At each end of a trimmer's fixed knife we need a lever that turns a handwheel's motion into a very fine shift of the knife. Two per machine, 400 a year, one pattern for both ends.

The datum is a fixed pin; y runs to the rear and z up. The knife's own pin sits at y 0, z 30, and must move to and fro. Both journals are 9.95 mm, and the shoulders on either side are 12.4 mm apart. A fixed rail has its underside at z 22. Through it come the handwheel's M6 stud at y 72 and an M6 stop screw at y 59. A spring, 12 mm across, stands around the stud and needs a seat at z -4.

The edge's gap changes by 0.27 mm for each millimetre that the knife's pin moves. One turn should change it by 0.1 to 0.12 mm. A drum roller of 25 mm diameter turns above the knife's pin, with its axis 23.2 mm from the pin's.

The cut pushes the knife's pin rearward with up to 62 N; the spring adds up to 62 N, downward.

M6 advances 1 mm a turn. With arms of 30 and 72 mm the knife's pin moves 0.42 mm and the gap 0.11 mm, as asked. So the piece is a plain bell crank, an upright with a foot to the rear.

I cut it from 12 mm aluminium 6061-T6, which leaves 0.2 mm to each shoulder. The two 10 mm pivot holes are reamed in a jig, because their play shows up in the gap.

The head around the knife's pin has a radius of 9.5 mm and passes the roller with 1.2 mm to spare. The foot is 14 mm high, so both M6 threads run through 14 mm of metal, and its top is the spring's seat. It ends at y 80, 2 mm past the spring.

Cutting puts 62 x 30/72 = 26 N on the handwheel's stud, which bends the foot by about 0.02 mm and changes the gap by 0.002 mm. A 14 mm radius fills the inner corner, where upright and foot meet.

The part in CadQuery (millimetres):

```python
"""Arm. A bell crank for each end of the knife: a turn of its handwheel changes the gap at that end by 0.11.

Here x runs to the rear and y up, and the fixed pin, the brief's datum, is at (78, 154); z runs through the thickness.
"""

import cadquery as cq

TRUNNION = (78, 184)
ARM_T = 12
ARM_W = 19
ARM_H = 14
ARM_Z = 150
ARM_PIVOT = (TRUNNION[0], 154)
TRUNNION_D = 10
STOP_Y = 137
KNOB_Y = 150
SPRING_D = 12


def arm_outline():
    y, low, end = ARM_PIVOT[0], ARM_Z - ARM_H, KNOB_Y + SPRING_D / 2 + 2
    return (
        cq.Workplane("XY")
        .moveTo(y - ARM_W / 2, TRUNNION[1])
        .threePointArc((y, TRUNNION[1] + ARM_W / 2), (y + ARM_W / 2, TRUNNION[1]))
        .lineTo(y + ARM_W / 2, ARM_Z + ARM_H)
        .tangentArcPoint((ARM_H, -ARM_H))
        .lineTo(end, ARM_Z)
        .lineTo(end, low)
        .lineTo(y - ARM_W / 2 + ARM_H, low)
        .tangentArcPoint((-ARM_H, ARM_H))
        .close()
    )


arm = arm_outline().extrude(ARM_T / 2, both=True)
arm = arm.cut(
    cq.Workplane("XY")
    .pushPoints([ARM_PIVOT, TRUNNION])
    .circle(TRUNNION_D / 2)
    .extrude(ARM_T, both=True)
)
arm = arm.cut(
    cq.Workplane("XZ", origin=(0, ARM_Z, 0))
    .pushPoints([(y, 0) for y in (STOP_Y, KNOB_Y)])
    .circle(6 / 2)
    .extrude(ARM_H)
)

result = arm
```
